Needed: a removable cover for the electronics end of a robot joint, beside which people work.
- Datum: output seam, z = 0, on the joint's axis. The side port points to +x.
- The housing is Ø91. Its flat rim crosses the axis at z = 98 mm and rises towards +x at 22°.
- A seal on the rim is 1.3 mm thick when pressed and reaches Ø92.2, seen along the axis. It should not stand out beyond the cap.
- Three posts with M3 threads stand on a 38 mm radius, at 60°, 180° and 300°, their tops at z = 114.1. Button-head screws are Ø5.7 and must not stand out.
- Wires and a solenoid need free height up to z = 118 within 30 mm of the axis. Opposite the port, 19 mm from the axis, the wires arch higher: the top of their Ø2.7 bundle is at z = 122.5.
- IP54, 0 to 50 °C, knocks in daily use.
- 5,000 a year.

Knocks, a smooth shape and 5,000 a year point to injection moulding in PC-ABS, which is tough and needs no paint. The mould parts along the slanted rim, and the sides have 2° of draft.

The wall is 2 mm. A shallow dome tops it at z = 128 on the axis, with a 10 mm corner radius, so no hard edge meets a hand there. Inside, that leaves a ceiling at z = 124 where the wires arch, 1.5 mm above them. A dome 3 mm lower would be 1.5 mm too low for them.

Three pockets, open to the side, sink the screws. Their 1.8 mm floors rest on the posts, so the posts set the seal's squeeze and the cap isn't bent by tightening. Being open outward, the pockets draw with the mould and give the driver room.

The lower edge follows the rim 1.3 mm above it. A bead 3.2 mm high stands 1.2 mm out from the housing there, overhangs the seal's edge and stiffens the rim between the screws. A hand can meet its lower edge and the edges of the pockets, so none of them is left sharp. The pockets' edges have a 0.5 mm radius. The bead's lower edge is acute opposite the port, so it is rounded over 0.9 mm, which leaves a radius of 0.5 mm there and more elsewhere. The mould parts where the bead's radius meets its side: parted at the lower face, the radius would be an undercut.

The model in CadQuery (millimetres):

```python
"""Large cap."""

from math import cos, radians, sin, tan
import cadquery as cq

CLEAR = {2.5: 2.9, 3: 3.4, 4: 4.5, 6: 6.6, 8: 9}
BOARD_T = 1.6
STANDOFF = 25
CAP_WALL, CAP_FLOOR, CAP_DRAFT, CAP_TILT, CAP_POCKET = 2, 1.8, 2, 4, 6.6
BEAD_OUT, BEAD_H = 1.2, 3.2
BEAD_ROUND, POCKET_ROUND = 0.9, 0.5  # for hands; the bead's lower edge is acute opposite the port, where 0.9 across leaves a radius of 0.5
GASKET_GAP = 1.3

# z runs from the seam at the joint's output to its cap, x points out of its side port; round sizes are radii
R = 45.5  # housing
HEIGHT = 60  # port axis above the output seam
RIM = 38  # middle of the slanted rim above the port axis
SLOPE = 22
CROWN = 68  # top of the cap above the port axis
CORNER = 10  # of the cap
POST = 38  # circle of the cap screws
SPREAD = 60  # the two of them nearest the port stand this many degrees from it
BOARD = 87.5

BOARD_TOP = BOARD + BOARD_T
CAP_SEAT = BOARD_TOP + STANDOFF
TOP = HEIGHT + CROWN
POST_ANGLES = (SPREAD, 180, -SPREAD)


def polar(r, angle, z=0):
    return (r * cos(radians(angle)), r * sin(radians(angle)), z)


def rim_plane(lift=0):
    return cq.Plane(
        origin=(0, 0, HEIGHT + RIM + lift / cos(radians(SLOPE))),
        xDir=(cos(radians(SLOPE)), 0, sin(radians(SLOPE))),
        normal=(-sin(radians(SLOPE)), 0, cos(radians(SLOPE))),
    )


def cap_dome(inset):
    low, high, ball = HEIGHT, CROWN + 10, 6 * R
    wide = R + (RIM - R * tan(radians(SLOPE))) * tan(radians(CAP_DRAFT)) - 0.2 - inset
    cone = cq.Solid.makeCone(wide, wide - high * tan(radians(CAP_DRAFT)), high, cq.Vector(0, 0, low))
    centre = (ball * sin(radians(CAP_TILT)), 0, TOP - ball * cos(radians(CAP_TILT)))
    return (
        cq.Workplane(obj=cone)
        .intersect(cq.Workplane("XZ", origin=centre).sphere(ball - inset))
        .faces("%SPHERE").edges().fillet(CORNER - inset)
    )


def screw_pockets(z, width):
    """The three pockets, 15 deep from z and narrowing downwards."""
    return (
        cq.Workplane("XY", origin=(0, 0, z))
        .polarArray(POST + 6, SPREAD, 360, 3)
        .slot2D(12 + width, width)
        .extrude(-15, taper=CAP_DRAFT)
    )


def pocket_rims(cap):
    """Those of the cap's edges along which the screw pockets break its skin."""
    under_skin, floor = cap_dome(0.1).solids().val(), CAP_SEAT + CAP_FLOOR

    def is_rim(edge):
        middle = edge.positionAt(0.5)
        near = any((middle - cq.Vector(*polar(POST, a, middle.z))).Length < 10 for a in POST_ANGLES)
        return near and middle.z > floor - 0.1 and not under_skin.isInside(middle)

    return cap.edges().filter(is_rim)


def rim_outline(lift, r):
    """A circle of radius r about the joint's axis, as the slanted rim cuts it."""
    return cq.Workplane(rim_plane(lift)).ellipse(r / cos(radians(SLOPE)), r).val()


def cap_outside():
    above_rim = cq.Workplane(rim_plane(GASKET_GAP)).rect(4 * R, 4 * R).extrude(2 * R)
    bead = [(BEAD_ROUND * (1 - cos(radians(a))), BEAD_OUT - BEAD_ROUND * (1 - sin(radians(a)))) for a in range(0, 91, 15)]  # the mould parts at the last of these
    bead += [(0.6 * BEAD_H, BEAD_OUT - 0.1), (0.87 * BEAD_H, BEAD_OUT - 0.45), (BEAD_H, -0.05)]
    cap = (
        cap_dome(0)
        .intersect(above_rim)
        .union(cq.Solid.makeLoft([rim_outline(GASKET_GAP + rise, R + out) for rise, out in bead], True))
        .cut(screw_pockets(CAP_SEAT + CAP_FLOOR + 15, CAP_POCKET + 1))
    )
    return pocket_rims(cap).fillet(POCKET_ROUND)


def cap_room():
    hole = cq.Solid.makeCone(CLEAR[3] / 2 + 0.05, CLEAR[3] / 2, CAP_FLOOR)
    holes = (
        cq.Workplane("XY", origin=(0, 0, CAP_SEAT))
        .polarArray(POST, SPREAD, 360, 3)
        .eachpoint(lambda loc: hole.moved(loc), True)
    )
    return cap_dome(CAP_WALL).cut(screw_pockets(CAP_SEAT + 15, CAP_POCKET + 4)).union(holes)


result = cap_outside().cut(cap_room())
```
